A belt-driven carriage stops against a small rubber buffer at each end of its travel. This part finishes the carriage's end and takes the hit. Sizes in mm.

- Carriage end: aluminium, 54 wide and 10 high, with M3 threads 15.5 to either side of the middle, 3.5 above its lower edge.
- Buffer: 6 across and 4 long, on the carriage's centreline, 3 above that lower edge. It is glued to a flat end block, which nothing hard may strike.
- Motor end: the motor and its aluminium plate stand 0.15 out from the block's face, from 14 to one side of the centreline outward. On one of the two drives a sheet steel motor cover stands 2.15 out, from 21 outward on that side. All are as high as the carriage's end, and nothing hard may strike them either.
- Push at the stop: 72 N, at up to 200 mm/s with some 2.8 kg moving.
- Up to 2 of extra length is free at each end: a limit switch may trip only 3 before the buffer is met, and it must still trip first.
- Four needed, for two carriages.

This is a strip with a thicker middle, cut by laser from 4 mm acetal sheet with its two holes. A second operation, milling, takes its ends down to 2 mm.

It is as wide as the carriage, 54 mm, and 7 mm high. Centred on the threads, it starts flush with the carriage's lower edge and covers the whole buffer. At 72 N the buffer's small end, about 5 mm across, presses on it with 72 / 20 = 3.6 MPa, and the carriage backs it all over, so 2 mm would be strong enough.

The screws and the strip's ends decide whether anything hard can strike. Button heads stand out 1.65 mm, the motor plate 0.15 mm, and the buffer is 4 mm long, so with a flat strip of 2 mm the rubber could be squashed by 2.2 mm before a head met the plate. At the motor cover the strip's end would strike sooner, after 4 - 2.15 = 1.85 mm. The heads also sit almost 10 mm to the side of the buffer.

That is too little. Over 2.2 mm the rubber would have to take 2.8 x 0.2² / 2 = 0.056 J from the moving mass and 72 N x 2.2 mm = 0.158 J from the push, 0.21 J in all. A buffer of this size in common rubber of 60 Shore A takes only about 0.13 J by then, so a flat strip would let hard parts strike.

So the strip is 4 mm thick for 10 mm to either side of the middle, and 2 mm thick beyond, under the heads. That is what the milling is for, and it takes all of the 2 mm that are free: a limit switch trips at least 1 mm before the buffer is met. The screws are the same as for a flat strip. The heads have 4.2 mm and the strip's ends 3.85 mm. Over 2.7 mm the carriage brings 0.056 J + 72 N x 2.7 mm = 0.25 J, and the rubber, which stiffens steeply, takes about as much by then. It stops the carriage there, over 1 mm before anything hard can strike.

The holes are 3.4 mm, and the corners have a 0.5 mm radius.

CAD program (OpenSCAD, mm):

```openscad
// Carriage cap.
//
// The origin lies midway between the holes, 3.5 above the carriage's lower edge, on the face that meets the carriage.
// x runs across the carriage, y up and z out toward the buffer.

$fn = 96;

eps = 0.01;
CLEARANCE = 3.4;  // M3
CARRIAGE_W = 54;
CAP_T = 2;
CAP_H = 7;
CAP_HOLES = [-15.5, 15.5];
CAP_CORNER = 0.5;
MIDDLE_W = 20;  // meets the buffer, and keeps screw heads and ends from striking
MIDDLE_T = 4;

module plate(w, h, corner) {
    hull()
        for (x = [-1, 1], y = [-1, 1])
            translate([x * (w / 2 - corner), y * (h / 2 - corner)])
                circle(corner);
}

module cap() {
    difference() {
        union() {
            linear_extrude(CAP_T)
                plate(CARRIAGE_W, CAP_H, CAP_CORNER);
            translate([-MIDDLE_W / 2, -CAP_H / 2, 0])
                cube([MIDDLE_W, CAP_H, MIDDLE_T]);
        }
        for (v = CAP_HOLES)
            translate([v, 0, -eps])
                cylinder(d = CLEARANCE, h = CAP_T + 2 * eps);
    }
}

cap();
```
